This frame carries a robot's turntable and rests, through hangers, on the lift's two cross shafts. Its datum is the turntable's axis, at the slewing ring's seat.

On top sits the ring, 404 mm across, with twelve M8 on a 382 mm circle. Everything below mounts at −11 mm:
- four shaft hangers, 54 mm either side, 166 ahead and 189 behind; two M8 each, 39 mm before and behind, and a 6 mm dowel between
- lift motor hanger: four M8, 4 and 54 mm left, 230 and 270 ahead; two 6 mm dowels, 4 and 54 left, 250 ahead
- table reducer: 127.5 behind, 50 mm pilot, four M6 on a 66 mm circle
- bracket of the lift's end switches: two M5, 17 and 28 mm right, 129.4 ahead
- two cable tie mounts, in 5 mm holes: 36 right and 38 behind, 54 right and 66 ahead

An upward camera sits at the centre, on four M4, 57 mm either side and 22 before and behind; its plug passes through the frame 36 right. The table's index switch screws in 58 left and 72 behind, with a fine thread, M8 x 1. Two drag links pivot on M12 shoulder screws, 172 ahead and 51 below, against outward faces 174 mm either side.

The ring brings down 5.7 kN; each link carries up to 1.1 kN. The table turns overhead: stay within 295 mm radius and 21 mm above the seat. Inside the ring there is less room: its toothed inner race turns 3 mm above the seat. 50,000 a year.

Only 11 mm lies between the ring's seat and the seats below, so stiffness decides. Ductile iron is more than twice as stiff as aluminium, and sand casting gives the rims, ribs and lugs in one piece.

A ring 40 mm wide lies under the slewing ring. Outside the seat its rim rises 12 mm, which adds depth where there is room and centres the slewing ring. A spine 136 mm wide and 8 mm thick joins the front and rear hangers and carries the camera and the table reducer. Ahead of the ring it runs on as a tongue over the motor hanger, stiffened by three ribs, 7 mm thick.

Lugs hang down on both sides to the drag links' height, each with a milled face and an M12 thread. The lower seats stand 2 mm proud of the web, so the mill touches only them. Paint covers the rest.

The model, in build123d:

```python
"""Lift frame. x points right and y ahead from the turntable's axis; z counts from the floor with the lift down, so the slewing ring's seat is at z = 151."""

import math
from functools import cache
from build123d import *

SIDES = (-1, 1)  # left, right
FRONT, REAR = 1, -1
DRAFT = 2  # castings
SADDLE_Y = {FRONT: 150, REAR: -205}
SHAFT_LEAD = 16
SHAFT_Z = 84
SHAFT_Y = {end: y + SHAFT_LEAD for end, y in SADDLE_Y.items()}
LIFT_SWING = 120
FORK_AT = (182, 310, 128)
DRAG_PIVOT = (172, 100)
HANGER_X = 44
HANGER_T = 20
HANGER_BOLT = 39
STOP_PIN_D = 12
STOP_PIN_R = 38
STOP_SEAT_ANGLE = 36
OVERRUN = 1.5
SWITCH_LEAD, SWITCH_BRACKET, SWITCH_BRACKET_X, SWITCH_BRACKET_HOLES = 2, (80, 30, 6, 20), 5, (12, 23)  # degrees before each end; legs, wall and width of the angle
INDEX_AT = (-58, -72)
MOTOR_BOLTS_X = (-54, -4)
MOTOR_BOLTS_Y = (230, 270)
REDUCER_PILOT = 50
TABLE_BOLT_R = 33
TABLE_SCREW_Z = 146.5
FRAME_Z, FRAME_WEB_Z, FRAME_R, FRAME_RIM_Z, SPINE = (140, 151), (142, 150), (178, 218), 163, (68, -246, 284)
TONGUE_X, TONGUE_RIBS, TONGUE_RIB_Z = -74, (-68, -29, 10), 168  # over the motor hanger
SLEW_R = 202
SLEW_BOLT_R = (166, 191)
SLEW_BOLTS = 12
TABLE_MODULE = 2.5
TABLE_TEETH = (120, 18)
TABLE_REDUCER = (80, 20, 80, 72)
CAMERA_BOLT, CAMERA_PLUG = (57, 22), 36
FRAME_TIES = {"upper camera": (CAMERA_PLUG, -38, FRAME_Z[0], 90), "lift ends": (54, 66, FRAME_Z[0], 90)}
PINION_Y = -TABLE_MODULE * (TABLE_TEETH[0] - TABLE_TEETH[1]) / 2
STOP_PIN_ANGLES = (-STOP_SEAT_ANGLE - OVERRUN - LIFT_SWING, STOP_SEAT_ANGLE + OVERRUN)
SWITCH_ANGLE = STOP_PIN_ANGLES[1] + LIFT_SWING - SWITCH_LEAD + math.degrees(STOP_PIN_D / 2 / STOP_PIN_R)


def tan(degrees):
    return math.tan(math.radians(degrees))


def polar(r, degrees, centre=(0, 0)):
    return centre[0] + r * math.cos(math.radians(degrees)), centre[1] + r * math.sin(math.radians(degrees))


def circle_of(r, count, first=0, centre=(0, 0)):
    return [polar(r, first + k * 360 / count, centre) for k in range(count)]


def corners(x0, x1, y0, y1):
    return [(x0, y0), (x1, y0), (x1, y1), (x0, y1)]


def around(dx, dy, centre=(0, 0)):
    return corners(centre[0] - dx, centre[0] + dx, centre[1] - dy, centre[1] + dy)


def sided(points, side):
    return [(side * x, y) for x, y in points]


def outline(points, radii=0, grow=0.0):
    """A polygon with rounded corners as a face, its edge moved outward by grow."""
    p = [Vector(*q) for q in points]
    radii = radii if isinstance(radii, (list, tuple)) else [radii] * len(p)
    if sum(a.cross(b).Z for a, b in zip(p, p[1:] + p[:1])) < 0:
        p, radii = p[::-1], radii[::-1]
    bends = []
    for before, corner, after, r in zip(p[-1:] + p[:-1], p, p[1:] + p[:1], radii):
        a, b = (corner - before).normalized(), (after - corner).normalized()
        turn = math.atan2(a.cross(b).Z, a.dot(b))
        out = Vector(a.Y + b.Y, -a.X - b.X).normalized()
        corner += out * (grow / math.cos(turn / 2))
        r = max(r + math.copysign(1, turn) * grow, 0.3) if r else 0
        leg, bulge = r * abs(math.tan(turn / 2)), math.copysign(r / math.cos(turn / 2) - r, turn)
        bends.append((corner - a * leg, corner - out * bulge, corner + b * leg))
    edges = []
    for bend, following in zip(bends, bends[1:] + bends[:1]):
        if (bend[2] - bend[0]).length > 1e-6:
            edges.append(Edge.make_three_point_arc(*bend))
        if (following[0] - bend[2]).length > 1e-6:
            edges.append(Edge.make_line(bend[2], following[0]))
    return Face(Wire(edges))


def pad(points, radii, root, tip, draft=DRAFT, grow=0.0):
    """A drafted extrusion along z: the outline holds at its tip and widens toward its root."""
    if not draft:
        return Solid.extrude(Pos(0, 0, root) * outline(points, radii, grow), (0, 0, tip - root))
    return Solid.make_loft([(Pos(0, 0, z) * outline(points, radii, grow + abs(z - tip) * tan(draft))).outer_wire() for z in sorted((root, tip))], ruled=True)


def rib(a, b, t, root, tip, draft=DRAFT):
    way = math.degrees(math.atan2(b[1] - a[1], b[0] - a[0]))
    return pad([polar(t / 2, way - 90, a), polar(t / 2, way - 90, b), polar(t / 2, way + 90, b), polar(t / 2, way + 90, a)], 0, root, tip, draft)


def section(profile, radii=0):
    """The half section (radius, z) of a round piece."""
    return Plane.XZ * outline(profile, radii)


def ring(profile, radii=0):
    return Solid.revolve(section(profile, radii), 360, Axis.Z)


def boss(at, d, root, tip, draft=DRAFT):
    return Pos(at[0], at[1]) * ring([(0, root), (d / 2 + abs(tip - root) * tan(draft), root), (d / 2, tip), (0, tip)])


def rod(d, a, b):
    way = Vector(b) - Vector(a)
    return Solid.make_cylinder(d / 2, way.length, Plane(a, z_dir=way))


def rods(d, places, z0, z1):
    return [rod(d, (x, y, z0), (x, y, z1)) for x, y in places]


def block(x0, x1, y0, y1, z0, z1):
    return Solid.make_box(abs(x1 - x0), abs(y1 - y0), abs(z1 - z0), Plane((min(x0, x1), min(y0, y1), min(z0, z1))))


def across(profile, x0, x1, radii=0):
    """A side profile (y, z) drawn along x."""
    return Solid.extrude(Plane.YZ.offset(x0) * outline(profile, radii), (x1 - x0, 0, 0))


PITCH = {3: 0.5, 4: 0.7, 5: 0.8, 6: 1, 8: 1.25, 10: 1.5, 12: 1.75, 20: 2.5}
CLEAR = {3: 3.4, 4: 4.5, 5: 5.5, 6: 6.6, 8: 9, 10: 11}


def tapped(m, at, depth, way=(0, 0, -1)):
    """A blind thread, with its tap drill three pitches deeper."""
    core, deep = (m - PITCH[m]) / 2, depth + 3 * PITCH[m]
    return Plane(at, z_dir=way) * ring([(0, 0), (m / 2, 0), (m / 2, depth), (core, depth), (core, deep), (0, deep + core * tan(20))])


def dowel_hole(at, way=(0, 0, -1)):
    """Reamed 6.5 deep for half of a dowel ISO 2338 6 x 12."""
    return Plane(at, z_dir=way) * ring([(0, 0), (3, 0), (3, 6.5), (2.9, 6.5), (2.9, 7.5), (0, 7.5 + 2.9 * tan(20))])


HANGER_END = HANGER_BOLT + 9
LIFT_SWITCHES = [polar(STOP_PIN_R, side * SWITCH_ANGLE, (SHAFT_Y[FRONT], SHAFT_Z)) for side in SIDES]  # down and up: each sees the end of a stop pin
HANGERS = [(side * (HANGER_X + HANGER_T / 2), SHAFT_Y[end]) for end in (FRONT, REAR) for side in SIDES]
HANGER_BOLTS = [(x, y + fore * HANGER_BOLT) for x, y in HANGERS for fore in SIDES]
UNDER_RIM = [at for at in HANGER_BOLTS if SLEW_R < math.hypot(*at) < FRAME_R[1]]
MOTOR_BOLTS, MOTOR_DOWELS = corners(*MOTOR_BOLTS_X, *MOTOR_BOLTS_Y), [(x, sum(MOTOR_BOLTS_Y) / 2) for x in MOTOR_BOLTS_X]
SWITCH_Y = LIFT_SWITCHES[0][0]
SWITCH_SCREWS = [(SWITCH_BRACKET_X + x, SWITCH_Y) for x in SWITCH_BRACKET_HOLES]
FRAME_DOWELS = HANGERS + MOTOR_DOWELS
SLEW_HOLES = [circle_of(r, SLEW_BOLTS, first) for r, first in zip(SLEW_BOLT_R, (15, 0))]
TABLE_REDUCER_BOLTS = circle_of(TABLE_BOLT_R, 4, 45, (0, PINION_Y))
LUG_X, LUG_Z = FORK_AT[0] - 8, DRAG_PIVOT[1] + 28  # the face that a drag link's shoulder screw seats on, and its top
TOOLING_HOLES = around(136, 24) + around(22, 78) + [(0, -232), (34, 244)]  # hold the casting for milling
FRAME_SEATS = [*[around(HANGER_T / 2 + 1, HANGER_END + 1, at) for at in HANGERS], *[around(11, 30, at) for at in MOTOR_DOWELS],
               around(SWITCH_BRACKET[1] / 2 + 1, SWITCH_BRACKET[3] / 2 + 1, (SWITCH_BRACKET_X + SWITCH_BRACKET[1] / 2, SWITCH_Y))]


@cache
def frame_casting(stock=0.0):
    """Parted at the top of its web."""
    under, top = FRAME_WEB_Z
    half, back, front = SPINE
    (inner, outer), seat = FRAME_R, FRAME_Z[1] + stock
    y, z = DRAG_PIVOT
    with BuildPart() as part:
        revolve(section([(inner + 0.3, under), (outer - 0.3, under), (outer, top), (outer - 0.6, FRAME_RIM_Z), (SLEW_R + 3, FRAME_RIM_Z), (SLEW_R + 2.5, FRAME_Z[1] + 5),
                         (SLEW_R - stock, FRAME_Z[1] + 5), (SLEW_R - 1.1 * stock, seat), (inner + 0.1, seat), (inner, top)]), Axis.Z)
        add([pad([(-half, back), (half, back), (half, 232), (22, front), (TONGUE_X, front), (TONGUE_X, 190), (-half, 172)], [12] * 5 + [0, 0], top, under), pad(around(inner + 10, 42), 0, top, under)])
        slope = across([(180, under), (front - 8, under), (front - 8, top + 6), (240, TONGUE_RIB_Z), (180, TONGUE_RIB_Z)], -100, 100)
        add([rib((x, math.sqrt((SLEW_R + 7) ** 2 - x**2)), (x, front - 10), 7, top, TONGUE_RIB_Z + 1) & slope for x in TONGUE_RIBS])
        add([pad(sided([(100, y), (140, y + 24), (LUG_X + 5, y + 24), (LUG_X + 5, 90)], side), 8, top, under) for side in SIDES])
        lug = across([(y - 21, under + 1), (y - 15, z - 15), (y + 15, z - 15), (y + 21, under + 1)], -200, 200, [0, 13, 13, 0])
        add([pad(sided(corners(LUG_X - 19, LUG_X + 1.5, y - 30, y + 30), side), 0, under + 1, z - 16, 1.5) & lug for side in SIDES])
        add([pad(points, 4, under + 1, FRAME_Z[0] - stock, 8) for points in FRAME_SEATS])
        add([boss((0, PINION_Y), TABLE_REDUCER[0] + 2, under + 1, FRAME_Z[0] - stock, 8)] + [boss(tie[:2], 16, under + 1, FRAME_Z[0] - stock, 8) for tie in FRAME_TIES.values()])
    return part.part


y, z = DRAG_PIVOT
z0, z1 = FRAME_Z
with BuildPart() as part:
    add(frame_casting())
    add([block(side * LUG_X, side * 190, y - 30, y + 30, z - 20, LUG_Z) for side in SIDES], mode=Mode.SUBTRACT)
    add([rod(12, (side * (LUG_X - 25), y, z), (side * LUG_X, y, z)) for side in SIDES], mode=Mode.SUBTRACT)
    add(rods(8, [at for at in HANGER_BOLTS if at not in UNDER_RIM], z0, z1) + [tapped(8, (x, y, z0), 11, (0, 0, 1)) for x, y in UNDER_RIM] + rods(CLEAR[6], TOOLING_HOLES, z0, z1), mode=Mode.SUBTRACT)
    add(rods(8, SLEW_HOLES[1] + [INDEX_AT], z0, z1) + [dowel_hole((x, y, z0), (0, 0, 1)) for x, y in FRAME_DOWELS] + rods(5, [tie[:2] for tie in FRAME_TIES.values()], z0, z1)
        + rods(CLEAR[8], MOTOR_BOLTS, z0, z1) + rods(5, SWITCH_SCREWS, z0, z1) + rods(12, TABLE_REDUCER_BOLTS, TABLE_SCREW_Z, z1) + rods(REDUCER_PILOT, [(0, PINION_Y)], z0, z1)
        + rods(CLEAR[6], TABLE_REDUCER_BOLTS, z0, z1) + rods(4, around(*CAMERA_BOLT), z0, z1) + rods(16, [(CAMERA_PLUG, 0)], z0, z1), mode=Mode.SUBTRACT)

result = part.part
```
